A placement head drops parts that fail inspection. They need a small open bin beside the strip lane.

- Parts: from 0201 chips up to 15 × 15 × 16 mm, 5 g.
- The nozzles stand in a row at 16 mm pitch, parallel to the plate's front edge. Up to five should be able to drop together.
- The bin stands on a flat aluminium plate. From the plate's front right corner, two M4 threads lie 35 mm back, at 32.5 and 72.5 mm to the left.
- Free room from the same corner: 110 mm to the left, 80 mm back and 35 mm up. A camera arm passes above.
- No load but the parts. Dry indoor air; no paint flakes near the strip.
- 200 a year.

Five nozzles at 16 mm span 64 mm. The bin is 85 mm long, so the outer two still drop 9.5 mm inside its walls, more than half the width of a 15 mm part. It is 60 mm deep front to back.

The bin is 18 mm high overall, with a 1 mm floor. A 16 mm part on the floor therefore lies below the rim, and the camera arm has ample room.

It is one laser-cut blank of 1 mm stainless steel with four folded sides. The load is negligible, and bare stainless has no coating to shed. Two holes in the floor take the M4 screws.

The corners are relieved for folding and not welded. That leaves gaps of about 2 mm, through which an 0201 chip can slip onto the plate. So the bin as drawn does not hold the smallest parts. Before it is made, its drawing must add a bead of epoxy in each corner that fills the gap from the plate to the rim, 18 mm high. It still needs no welding.

The model, in FreeCAD:

```python
"""Reject bin. The plate's front right corner lies at x = 160, y = -250, its top at z = 815; x runs to the right, y to the back."""

import math
import FreeCAD as App
import Part
from FreeCAD import Vector

X, Y, Z = Vector(1, 0, 0), Vector(0, 1, 0), Vector(0, 0, 1)
CLEARANCE = {4: 4.5}


def inset(span, by):
    return (span[0] + by, span[1] - by)


def mid(span):
    return (span[0] + span[1]) / 2


def extent(span):
    return span[1] - span[0]


def row(count, pitch, middle=0):
    return [middle + (k - (count - 1) / 2) * pitch for k in range(count)]


LANE_Z = (803, 815)
BIN_X, BIN_Y, BIN_H = (65, 150), (-245, -185), 18
BIN_SCREWS = [Vector(x, mid(BIN_Y), LANE_Z[1]) for x in row(2, 40, mid(BIN_X))]


def folded(across, span, depth, t):
    """The U section of a folded sheet, with its underside at z = 0. The inside radius is t."""
    def at(a, h):
        return across * a + Z * h

    def line(start, end):
        return Part.LineSegment(at(*start), at(*end)).toShape()

    def bend(start, crown, end):
        return Part.Arc(at(*start), at(*crown), at(*end)).toShape()

    a, b = span
    left, right = inset(span, 2 * t)  # bend centres, at height 2 * t
    outer, inner = 2 * t * math.sqrt(0.5), t * math.sqrt(0.5)
    return Part.Face(Part.Wire([
        line((a, depth), (a, 2 * t)),
        bend((a, 2 * t), (left - outer, 2 * t - outer), (left, 0)),
        line((left, 0), (right, 0)),
        bend((right, 0), (right + outer, 2 * t - outer), (b, 2 * t)),
        line((b, 2 * t), (b, depth)),
        line((b, depth), (b - t, depth)),
        line((b - t, depth), (b - t, 2 * t)),
        bend((b - t, 2 * t), (right + inner, 2 * t - inner), (right, t)),
        line((right, t), (left, t)),
        bend((left, t), (left - inner, 2 * t - inner), (a + t, 2 * t)),
        line((a + t, 2 * t), (a + t, depth)),
        line((a + t, depth), (a, depth)),
    ]))


def pan(z, u, v, depth, t):
    """A tray whose underside lies at z, with four flanges and relieved corners."""
    relief = 2.5 * t
    along_x, along_y = inset(u, relief), inset(v, relief)
    front_rear = folded(Y, v, depth, t).extrude(X * extent(along_x)).translated(Vector(along_x[0], 0, z))
    left_right = folded(X, u, depth, t).extrude(Y * extent(along_y)).translated(Vector(0, along_y[0], z))
    return front_rear.fuse(left_right).removeSplitter()


tray = pan(LANE_Z[1], BIN_X, BIN_Y, BIN_H, 1)
result = tray.cut([Part.makeCylinder(CLEARANCE[4] / 2, 1, p) for p in BIN_SCREWS])
Part.show(result)
```
